This door shuts the cooled lower space of a 445 mm wide bench instrument, 800 a year, and swings 80° down about pins 6.5 mm above the housing's lower front edge (the datum) and 12 mm before its steel frame. Rubber feet hold that edge 15 mm above the bench. Above it an upper door, curved in both directions, starts at 161 mm and stands 45 mm out, and a fixed lens-shaped bar of 335 × 28 mm is centred at 160 mm; two friction hinges of 0.5 N m at x = ±197 have 3 mm arms, and leaves with holes 14 and 24 mm above the pins. It carries a sealing pad on a plate 356 mm wide, from height 28 to 140, whose front face lies 11 mm before the frame, must stay shut against that pad, and opens with one hand at about 30 N.

The face has to run on from the upper door's double curve, so the door is moulded in ABS V0, with 3 mm walls and 1.5° of draft. It ends at 159 mm for a 2 mm seam, and its cut-out clears the bar by at least 1.2 mm.

Four bosses take the hinges' tapping screws, and 5 mm notches pass the arms. On feet 15 mm high the door misses its 80°: its rounded lower front edge would then lie 15.2 mm below the datum, so it touches the bench at about 74°, and sooner as the feet squash. Trimming that edge gains too little, since the face 20 mm above it still hangs 14 mm below the datum. So the housing needs feet 20 mm high before the door is made, and its designer is asked for them; they leave 4.8 mm, less what they squash. Two magnets of about 10 N sit at x = ±197, height 145, beyond the bar's ends. They touch the frame while the rim stays 2.5 mm off it.

A scoop 95 mm wide and 20 mm deep is open at its upper end, so fingers hook behind the front wall at height 125. Opening takes (20 N × 0.139 m + 1.0 N m) / 0.119 m = 32 N, less what the squeezed pad pushes.

Four ribs at x = ±70 and ±160 carry the pad's plate; the inner two pass on either side of the scoop.

CAD program (CadQuery, mm):

```python
"""Lower door."""

import math
import cadquery as cq

CASE_W, CASE_H, FRONT, BOW = 445, 405, 46, 13  # width, height; the front's depth, its bow over the height
WALL, DRAFT, RIM, CORNER, EDGE, PLAN_BOW = 3, 1.5, 2.5, 6, 3, 6
COVE = WALL / 2
SHUT_OFF = 3  # the lean of an opening's edges, along which core and cavity shut on each other
LENS_END = 5
BOSS_D, BOSS_HOLE, BOSS_DRAFT = 5.6, 2.3, 0.1
MAGNET_D, MAGNET_T, MAGNET_BOSS = 8, 3, 11  # about 10 N each on the painted sheet
SEAM_Z = 160
SEAM_GAP = 2
BAR_L = 335
BAR_H = 28
BAR_GAP = 1.2
SCOOP_FROM, SCOOP_L, SCOOP_W = 35, 64, 95
SCOOP_DEEP = 20
SCOOP_R = (SCOOP_W ** 2 / 4 + SCOOP_DEEP ** 2) / (2 * SCOOP_DEEP)
PAD_T = 12
PAD_SQUEEZE = 3
PAD_PLATE_T = 2
PAD_RIBS_X = (-160, -70, 70, 160)
PAD_Y = PAD_SQUEEZE - PAD_T
HINGE_IN = 6.5
HINGE_OUT = 12
HINGE_LEAF = 2.5
LEAF_SCREWS = (14, 24)
NOTCH_X, NOTCH_Y, NOTCH_W = (1.5, HINGE_IN + 1), -5.5, 5  # the floor of the door's notch for the arm, from the pin
FLAP_HINGES_X = 197
FLAP_MAGNET = 15
ZONES_Z = [(30, 138), (182, 375)]


def drafted(outline, y0, y1, draft=DRAFT):
    """A sketch across y, drawn from y0 to y1 with draft."""
    grow = -abs(y1 - y0) * math.tan(math.radians(draft))
    end = outline(grow).moved(cq.Location((0, 0, y0 - y1)))
    return cq.Workplane("XZ", origin=(0, y0, 0)).placeSketch(outline(0), end).loft()


def cove(room, radius=COVE):
    """Rounds the corners of a moulding's room, all but those of the side that is open."""
    solid = room.solids().val()
    rim = room.faces(">Y").edges().vals()

    def corner(edge):
        faces = edge.ancestors(solid, "Face").Faces()
        if len(faces) != 2 or any(edge.isSame(other) for other in rim):
            return False
        middle = edge.positionAt(0.5)
        a, b = (face.normalAt(middle) for face in faces)
        return math.degrees(a.getAngle(b)) > 10 and not solid.isInside(middle + (a - b).normalized())

    return room.edges().filter(corner).fillet(radius)


def panel(x0, x1, z0, z1, radius, grow=0):
    return (
        cq.Sketch()
        .push([((x0 + x1) / 2, (z0 + z1) / 2)])
        .rect(x1 - x0 + 2 * grow, z1 - z0 + 2 * grow)
        .reset()
        .vertices()
        .fillet(radius + grow)
    )


def lens(length, high, grow=0, z=0):
    """Two long arcs that run into small round ends."""
    a, b = length / 2 - LENS_END, high / 2 - LENS_END
    drop = (a * a - b * b) / (2 * b)
    r, turn = LENS_END + grow, math.atan2(a, drop)
    x, y = a + r * math.sin(turn), r * math.cos(turn)
    return (
        cq.Sketch()
        .arc((-x, z - y), (0, z - high / 2 - grow), (x, z - y))
        .arc((x, z - y), (a + r, z), (x, z + y))
        .arc((x, z + y), (0, z + high / 2 + grow), (-x, z + y))
        .arc((-x, z + y), (-a - r, z), (-x, z - y))
        .assemble()
    )


def depth(x, z):
    """How far the front stands before the sheet metal."""
    return FRONT - PLAN_BOW * (2 * x / CASE_W) ** 2 - BOW * (2 * z / CASE_H - 1) ** 2


def bowed(inset):
    half = CASE_W / 2 + 10 - inset
    sections = []
    for z in (-10, CASE_H / 2, CASE_H + 10):
        side, middle = inset - depth(half, z), inset - depth(0, z)
        sections.append(
            cq.Workplane("XY", origin=(0, 0, z))
            .moveTo(-half, side)
            .threePointArc((0, middle), (half, side))
            .lineTo(half, 10)
            .lineTo(-half, 10)
            .close()
            .val()
        )
    return cq.Workplane(obj=cq.Solid.makeLoft(sections))


def front_body(inset, z0, z1):
    def outline(grow):
        return panel(inset - CASE_W / 2, CASE_W / 2 - inset, z0 + inset, z1 - inset, CORNER - inset, grow)

    body = drafted(outline, (1 if inset else 0) - RIM, -FRONT - 5).intersect(bowed(inset))
    if not inset:
        body = body.faces("<Y").edges().fillet(EDGE)
    return body


def cone(p, d, length, taper):
    """A cone that points to the front and grows by a half angle of taper."""
    end = d / 2 + length * math.tan(math.radians(taper))
    return cq.Workplane(obj=cq.Solid.makeCone(d / 2, end, length, cq.Vector(*p), cq.Vector(0, -1, 0)))


def screw_boss(p, length):
    return cone(p, BOSS_D, length, 0.6).cut(cone(p, BOSS_HOLE, length, -BOSS_DRAFT))


def magnet_boss(p, length):
    return cone(p, MAGNET_BOSS, length, 0.6).cut(cone(p, MAGNET_D - 1, length, -0.6))


def flap_body(inset):
    """The compartment's lower door, cut out round the bar. The scoop is open at its deep end, where the fingers hook behind the front wall and pull with about 30 N."""
    lip, tip = (cq.Vector(0, -depth(0, z), z) for z in (SEAM_Z - SCOOP_FROM, SEAM_Z - SCOOP_FROM - SCOOP_L))
    chord = tip - lip
    angle = math.atan2(chord.z, chord.y) - math.asin(SCOOP_DEEP / chord.Length)
    way = cq.Vector(0, math.cos(angle), math.sin(angle))
    start = lip - cq.Vector(1, 0, 0).cross(way) * (SCOOP_R - SCOOP_DEEP)
    scoop = (
        cq.Workplane(cq.Plane(origin=start, xDir=(1, 0, 0), normal=way))
        .circle(SCOOP_R + inset)
        .extrude(SCOOP_L + 30)
    )
    bar = drafted(lambda grow: lens(BAR_L, BAR_H, BAR_GAP + inset + 0.9 + grow, SEAM_Z), -FRONT - 4, 0, 1)
    return front_body(inset, 0, SEAM_Z - SEAM_GAP / 2).cut(bar).cut(scoop)


def rib(x):
    """A rib for the plate of a foam pad."""
    z0, z1 = ZONES_Z[0][0] + 6, ZONES_Z[0][1] - 6
    return drafted(lambda grow: panel(x - 1.2, x + 1.2, z0, z1, 0.5, grow), -FRONT - 4, PAD_Y - PAD_PLATE_T, 0.7)


def hinge_notch(x):
    z0, z1 = HINGE_IN - NOTCH_X[1], HINGE_IN - NOTCH_X[0]
    return drafted(
        lambda grow: panel(x - NOTCH_W / 2, x + NOTCH_W / 2, z0, z1, 0.4, grow),
        NOTCH_Y - HINGE_OUT,
        0,
        -SHUT_OFF,
    )


hinges_x = (-FLAP_HINGES_X, FLAP_HINGES_X)
screws = [(x, -HINGE_OUT - HINGE_LEAF / 2, HINGE_IN + s) for x in hinges_x for s in LEAF_SCREWS]
magnets = [(x, 0, SEAM_Z - FLAP_MAGNET) for x in hinges_x]

# The room behind the wall, with bosses for screws and magnets, cored down to the wall, and ribs
room = cove(flap_body(WALL))
for p in screws:
    room = room.cut(screw_boss(p, FRONT + 10))
for p in magnets:
    room = room.cut(magnet_boss(p, FRONT + 10))
for x in PAD_RIBS_X:
    room = room.cut(rib(x))

door = flap_body(0).cut(room)
for p in magnets:
    door = door.union(magnet_boss(p, RIM))  # what stands above the rim
    door = door.cut(cq.Workplane("XZ", origin=p).circle((MAGNET_D + 0.3) / 2).extrude(MAGNET_T))
for x in hinges_x:
    door = door.cut(hinge_notch(x))

result = door
```
